The middle seed hopper of our drone hangs below the deck on two round posts that pass through it, one fore and one aft. Design the piece that carries one post; 200 a year.

Datum: the deck's underside, on the aircraft's centre line. The deck offers two M4 threads, 25 mm left and right of the centre. The post lies across the aircraft with its axis 71.5 mm below the deck. It is 101 mm long and has an M4 thread in each end. The hopper fills 98 mm of the width between the ends. A cover begins 63 mm either side of the centre.

At its rated load the row weighs 8.4 kg, shared by two of your pieces. Allow 85 N downward on each for landing, and 20 N sideways. Spray reaches it.

The post has to be held at both ends with the hopper between them, which suggests a U: one strip of sheet with two bends, screwed flat against the deck.

Inside it measures 101 mm, the length of the post, so the end screws draw the legs flat against it. With 2.5 mm sheet the outside is 106 mm, 10 mm short of the cover on each side. The legs run 10 mm past the post's axis to leave metal under the screw holes.

The strip is weakest at its screw holes. There one leg's 42.5 N pulls 26.8 mm outboard and its sideways 10 N pushes 71.5 mm below, together 1.85 N m. Beside a 4.5 mm hole, a strip 20 mm wide and 2.5 mm thick keeps a section modulus of 16.1 mm³, so the stress is 115 MPa. 5052-H32 yields near 190 MPa and bends well at an inside radius of one thickness. Laser and press brake need no tool of their own. It has no threads, so it is anodised all over without masking.

The model, in CadQuery:

```python
"""Stirrup. Carries the middle hopper by a tie post; z = 0 lies against the deck, and z runs downward."""

import cadquery as cq

CROSS_Z = 850                       # height above the seed outlets of the tube that runs under the deck
CLAMP_SCREW = 25                    # deck screws each side of the centre line
SADDLE_H = 23.5
DECK_Z = CROSS_Z + SADDLE_H
M4_CLEAR = 4.5
ROW_Z = 350
HOPPER_W = 98
STIRRUP_POSTS, STIRRUP_W, STIRRUP_T, STIRRUP_END = (72, 452), 20, 2.5, 10
HOUSING_PLAY = 1.5
HOUSING_X = HOPPER_W / 2 + HOUSING_PLAY


x, drop = HOUSING_X + STIRRUP_T, DECK_Z - ROW_Z - STIRRUP_POSTS[1]

# the inside radius of the bends is one thickness
inside = (
    cq.Workplane("XY", origin=(0, 0, STIRRUP_T))
    .box(2 * HOUSING_X, 2 * STIRRUP_W, drop + STIRRUP_END, centered=(True, True, False))
    .edges("|Y and <Z")
    .fillet(STIRRUP_T)
)
deck_holes = (
    cq.Workplane("XY")
    .pushPoints([(-CLAMP_SCREW, 0), (CLAMP_SCREW, 0)])
    .circle(M4_CLEAR / 2)
    .extrude(2 * STIRRUP_T, both=True)
)
post_holes = cq.Workplane("YZ").center(0, drop).circle(M4_CLEAR / 2).extrude(2 * x, both=True)

stirrup = (
    cq.Workplane("XY")
    .box(2 * x, STIRRUP_W, drop + STIRRUP_END, centered=(True, True, False))
    .edges("|Y and <Z")
    .fillet(2 * STIRRUP_T)
    .cut(inside)
    .cut(deck_holes)
    .cut(post_holes)
)

result = stirrup
```
